A gearmotor turns the base of a rover's arm through a pinion, and something has to hang it below the gears. Take the arm's turning axis as the origin; the pinion's axis is at x 0, y 67.5.

The motor has a 22 mm pilot, 2 mm high, and four M4 threads on a 35 mm circle at 45 degrees. Its keyed shaft slides up into the pinion, which has its own bearing. The pinion's hub, 21 mm across, ends 3 mm above the motor's face. Four spacers with M4 screws come down at x ±38, y 59.5 and y 89.5, and the motor must be free to centre itself on the pinion before they are tightened. A printed guard round the gears slips over the two spacers at y 59.5 and rests on this part alone; its floor has a 44 mm opening round the pinion's axis.

An M8x1 sensor looks up at the large gear from x 25.5, y 36.5, and is set by screwing it in or out. Cables rise along the arm's axis: keep 25 mm clear of it.

The motor's peak torque is 25 N m. One a year.

The pinion's bearing already fixes where the shaft runs, so this plate only has to carry the motor, the sensor and the guard, and stop the motor from turning. A flat piece of 4 mm aluminium does that, laser-cut.

The four spacers stand about 41 mm from the pinion's axis, so 25 N m puts 25 / (4 × 0.041) = 150 N on each. That is little for M4 screws. Their holes are 4.5 mm, and that play lets the motor settle on the pinion before the screws are drawn tight. The pilot hole is reamed to 22 mm, which centres the motor in the plate. The pinion's hub turns in the top 1 mm of this hole, with 0.5 mm of room all round.

The outline is a 90 mm wide rectangle round the spacers, with a tongue toward the arm's axis for the sensor. The tongue stops at y 27, about 30 mm from the axis, so the cables pass. The sensor's hole is tapped M8x1, and a lock nut holds the gap once it is set.

The part in OpenSCAD (millimetres):

```openscad
// Base motor plate.

$fn = 96;

CLEAR_4 = 4.5;  // ISO 273 clearance hole
MODULE = 1.5;
PINION_TEETH = 18;
GEAR_TEETH = 72;
GEAR_CENTRES = MODULE * (PINION_TEETH + GEAR_TEETH) / 2;
DRIVE_PLATE_T = 4;
BASE_POSTS = [for (x = [-38, 38], y = [-8, 22]) [x, GEAR_CENTRES + y]];
BASE_SENSOR_R = 44.5;
BASE_SENSOR_ANGLE = 55;

// geared DC motor 24 V 40 W, 42 mm, 156:1, 11 N m at 22 rpm and 1.9 A, with encoder and spring-applied brake 0.2 N m
BASE_MOTOR_PILOT = 22;
BASE_MOTOR_PCD = 35;
BASE_MOTOR_COUNT = 4;

function polar(r, angle) = r * [cos(angle), sin(angle)];

function bolt_circle(count, diameter, start = 0, centre = [0, 0]) =
    [for (k = [0 : count - 1]) centre + polar(diameter / 2, start + 360 * k / count)];

function xy(point) = [point[0], point[1]];
function unit(v) = v / norm(v);

// The arc that rounds a convex corner, counterclockwise.
function corner(before, here, after, radius, steps = 24) =
    let (
        back = unit(before - here),
        on = unit(after - here),
        half = acos(back * on) / 2,
        centre = here + unit(back + on) * radius / sin(half),
        start = atan2(-back[1], -back[0]) - 90,
        turn = 180 - 2 * half
    )
    [for (i = [0 : steps]) centre + polar(radius, start + turn * i / steps)];

// A convex polygon, counterclockwise; the third number rounds that corner.
module outline(points) {
    n = len(points);
    polygon([
        for (k = [0 : n - 1])
            each corner(xy(points[(k + n - 1) % n]), xy(points[k]),
                        xy(points[(k + 1) % n]), points[k][2])
    ]);
}

// Round holes
module holes(points, diameter) {
    for (p = points)
        translate(p) circle(d = diameter);
}

BASE_SENSOR = polar(BASE_SENSOR_R, BASE_SENSOR_ANGLE);

module plate() {
    difference() {
        outline([
            [-45, GEAR_CENTRES + 29, 5],
            [-45, GEAR_CENTRES - 18, 5],
            [14, 27, 8],
            [36, 27, 8],
            [45, GEAR_CENTRES - 18, 5],
            [45, GEAR_CENTRES + 29, 5]
        ]);
        holes([[0, GEAR_CENTRES]], BASE_MOTOR_PILOT);
        holes(bolt_circle(BASE_MOTOR_COUNT, BASE_MOTOR_PCD, 45, [0, GEAR_CENTRES]), CLEAR_4);
        holes(BASE_POSTS, CLEAR_4);
        holes([BASE_SENSOR], 8);
    }
}

linear_extrude(height = DRIVE_PLATE_T) plate();
```
